In a small robot arm, a hobby servo at the shoulder moves the elbow through a push rod, and this part joins the servo to the rod. It lies on the servo's disc horn, which is 20 mm across, with four tapped M3 holes on a 14 mm circle and a central screw whose head is 5.7 mm across. The rod's pivot, an M3 screw through a ball bearing, stands 46 mm from the servo's axis on the face away from the horn. The servo lasts at 0.9 N m and stalls at 1.6 N m; the part swings through 74 degrees relative to the upper arm. Ten are made a year, for use indoors.

At stall the pivot is pushed sideways with 1600 / 46 = 35 N. A flat plate carries that in its own plane, so 2 mm of laser-cut 5052 aluminium is enough and no bend is needed.

The hub has a radius of 11 mm, 1 mm more than the horn, with four 3.4 mm holes for its screws and a 6.2 mm hole that lets the central screw's head through. From there, hollows of 12 mm radius narrow the arm to 9 mm at 17 mm from the axis. The bending stress there is 35 x 29 / 27 mm³ = 38 MPa at stall, well below the alloy's yield of about 190 MPa. The end is rounded at 4.5 mm, which leaves 2.8 mm of metal round the pivot hole.

There is a second 3.4 mm hole at 38 mm.

The model, in OpenSCAD:

```openscad
// Crank.

$fn = 96;

SHEET = 2;  // the plate's thickness
CLEAR_M3 = 3.4;
HORN_CIRCLE = 14;
HUB_BORE = 6.2;
CRANK = 46;
CRANK_R = [11, 4.5];
CRANK_HOLE = 38;
eps = 0.01;

hub = CRANK_R[0];
end = CRANK_R[1];

function way(a, b) =
    atan2(b[1] - a[1], b[0] - a[0]) + asin((a[2] - b[2]) / norm([b[0] - a[0], b[1] - a[1]]));

function rim(w, a) = [w[0] + w[2] * sin(a), w[1] - w[2] * cos(a)];

function wrap(a) = a - 360 * floor(a / 360);

// The outline that runs anticlockwise round circles [x, y, r]: r < 0 is a hollow.
module belt(wheels) {
    n = len(wheels);
    polygon([
        for (k = [0 : n - 1])
            let (
                wheel = wheels[k],
                come = way(wheels[(k + n - 1) % n], wheel),
                go = way(wheel, wheels[(k + 1) % n]),
                sweep = sign(wheel[2]) * wrap((go - come) * sign(wheel[2])),
                steps = ceil($fn * abs(sweep) / 360)
            )
            for (i = [0 : steps]) rim(wheel, come + sweep * i / steps)
    ]);
}

module hole(d, x = 0) {
    translate([x, 0, -eps]) cylinder(d = d, h = SHEET + 2 * eps);
}

// Room for the horn's centre screw, and the holes on its circle.
module horn_cutout(count = 4, first = 90) {
    hole(HUB_BORE);
    for (k = [0 : count - 1])
        rotate(first + k * 360 / count) hole(CLEAR_M3, HORN_CIRCLE / 2);
}

difference() {
    linear_extrude(SHEET)
        belt([[0, 0, hub], [17, -end - 12, -12], [CRANK, 0, end], [17, end + 12, -12]]);
    horn_cutout();
    for (x = [CRANK, CRANK_HOLE]) hole(CLEAR_M3, x);
}
```
